- Sits inside the coil spring that presses a robot's drive wheel to the floor. It keeps the spring straight and ends the arm's upward travel. 300 a year.
- Datum: the underside of the steel bridge above the spring, on the axis of a fixed M10 bolt that passes down through everything.
- Spring: 40 mm outside, 4.5 mm wire, 205 mm free, about 124 mm fitted; it pushes up toward the bridge with 473 N.
- The arm's upper face, with a 16 mm hole for the bolt, lies 127 mm below the datum at rest. Its pivot is 335 mm ahead of the bolt and 29 mm below that face.
- The arm must stop at 3.5° up, with about 600 N on the stop.
- It should land quietly and not wear the spring.
- Dry, indoors.

The free spring is 205 / 35.5 = 5.8 times as long as its mean diameter, enough to buckle, so it needs a core. Acetal slides on the wire and lands softly on the arm. It is turned from rod and drilled from both ends, because the 10.5 mm bore is long.

The stop angle sets the length. The arm first touches the guide's tail-side edge, 349 mm from the pivot. At 3.5° its face has risen there by 21.4 mm, so the guide is 127 - 21.4 = 105.6 mm long.

Its body is 28 mm across, 1.5 mm clear of the coils all round. At 600 N the full ring outside the arm's hole would see about 1.4 MPa; it starts on its edge and settles in. A flange of 43 x 3 mm lies between spring and bridge, so the spring itself holds the guide up, without a fastener.

The part in CadQuery (millimetres):

```python
"""Spring guide. Guides the wheel spring and stops the arm on its way up."""

from math import cos, radians, tan
import cadquery as cq

WHEEL_D = 160
ARM_TAIL = 10
PIVOT_Y = -250
PIVOT_DROP = 19
BUMP = 3.5  # degrees of the arm: 15 mm up at the wheel
SPRING_Y = 85
GUIDE_D = 28
GUIDE_FLANGE = (43, 3)
BRIDGE_Z = 217
AXLE_Z = WHEEL_D / 2
PIVOT_Z = AXLE_Z - PIVOT_DROP
BUMP_Z = PIVOT_Z + (PIVOT_DROP + ARM_TAIL) / cos(radians(BUMP)) + (SPRING_Y + GUIDE_D / 2 - PIVOT_Y) * tan(radians(BUMP))

GUIDE_LENGTH, GUIDE_BORE = BRIDGE_Z - BUMP_Z, 10.5
SPRING_GUIDE = [(GUIDE_D / 2, -GUIDE_LENGTH), (GUIDE_D / 2, -GUIDE_FLANGE[1]), (GUIDE_FLANGE[0] / 2, -GUIDE_FLANGE[1]), (GUIDE_FLANGE[0] / 2, 0)]

guide = (
    cq.Workplane("XZ")
    .polyline([(GUIDE_BORE / 2, -GUIDE_LENGTH), *SPRING_GUIDE, (GUIDE_BORE / 2, 0)])
    .close()
    .revolve(360, (0, 0, 0), (0, 1, 0))
)

result = guide
```
